Behind each clear eye of a toy kitten sits a dark iris with a glowing pupil, which should look up and outward at 35° above the horizontal. One piece must serve both eyes, 200,000 a year.

Measure from the eyeball's centre. The lens is hollow with 11.1 mm radius, and its flat flange, 27 mm across, ends 5.7 mm behind the centre. A circuit board, 1.6 mm thick, has its front face 6.9 mm behind the centre. A 3 mm LED stands on the board on the eye's axis and reaches to 1.7 mm behind the centre. The board has a 1.8 mm hole, 11.6 mm from the axis, directly opposite the direction of gaze. The iris must not turn in use, and it passes the board's clamping force on to the lens.

The iris is a dome of 11 mm radius that nests in the lens with 0.1 mm to spare. Its 1.2 mm wall leaves room for the LED inside. Dark ABS blocks the light everywhere except at the pupil, a 9 mm hole set 4.5 mm off the axis.

The flange is 27 mm across and 1.2 mm thick. It fills the space between board and lens, so the board's screws hold both pieces.

A 1.6 mm peg on the flange, opposite the pupil, drops into the board's hole. It sets the gaze and stops the iris from turning. Peg and pupil lie on one line through the axis, so the piece is symmetrical about that line. The same moulding fits left and right, and only the board's holes decide which way it looks. Pupil and peg both point along the axis, so the mould needs no slides.

The part in FreeCAD (millimetres):

```python
"""Iris."""

import math
import FreeCAD as App
import Part
from FreeCAD import Vector

DRAFT = 0.6
BOARD = 1.6
EYE_AT, EYE, EYE_WALL, EYE_FLANGE, EYE_SEAT = (20, 0, 30.5), 12.3, 1.2, 13.5, 26
PUPIL = 9
PUPIL_OFF = 4.5
IRIS_PEG, IRIS_PEG_AT = 1.6, -11.6  # clocks the iris in a hole of the eye board
EYE_BOARD = EYE_SEAT - 2 * EYE_WALL  # front face of the head board


def slope(angle):
    return math.tan(math.radians(angle))


def ball_cap(radius, skirt):
    """A half ball on a slightly tapering skirt."""
    ball = Part.makeSphere(radius, Vector(0, 0, 0), Vector(0, 0, 1), 0, 90, 360)
    base = Part.makeCone(radius + skirt * slope(DRAFT), radius, skirt, Vector(0, 0, -skirt))
    return ball.fuse(base).removeSplitter()


def eye_cup(radius, skirt):
    flange = Part.makeCylinder(EYE_FLANGE, EYE_WALL, Vector(0, 0, -skirt))
    cup = ball_cap(radius, skirt).fuse(flange).removeSplitter()
    return cup.cut(ball_cap(radius - EYE_WALL, skirt + 1))


iris = eye_cup(EYE - EYE_WALL - 0.1, EYE_AT[2] - EYE_BOARD)

# the pupil's seam is turned away from the seam of the ball
pupil = Part.makeCylinder(PUPIL / 2, EYE, Vector(PUPIL_OFF, 0, 0))
pupil.rotate(Vector(PUPIL_OFF, 0, 0), Vector(0, 0, 1), math.degrees(math.atan2(0.8, 0.6)))
iris = iris.cut(pupil)

peg = Part.makeCylinder(IRIS_PEG / 2, BOARD, Vector(IRIS_PEG_AT, 0, EYE_BOARD - BOARD - EYE_AT[2]))
iris = iris.fuse(peg).removeSplitter()

result = iris
Part.show(result)
```
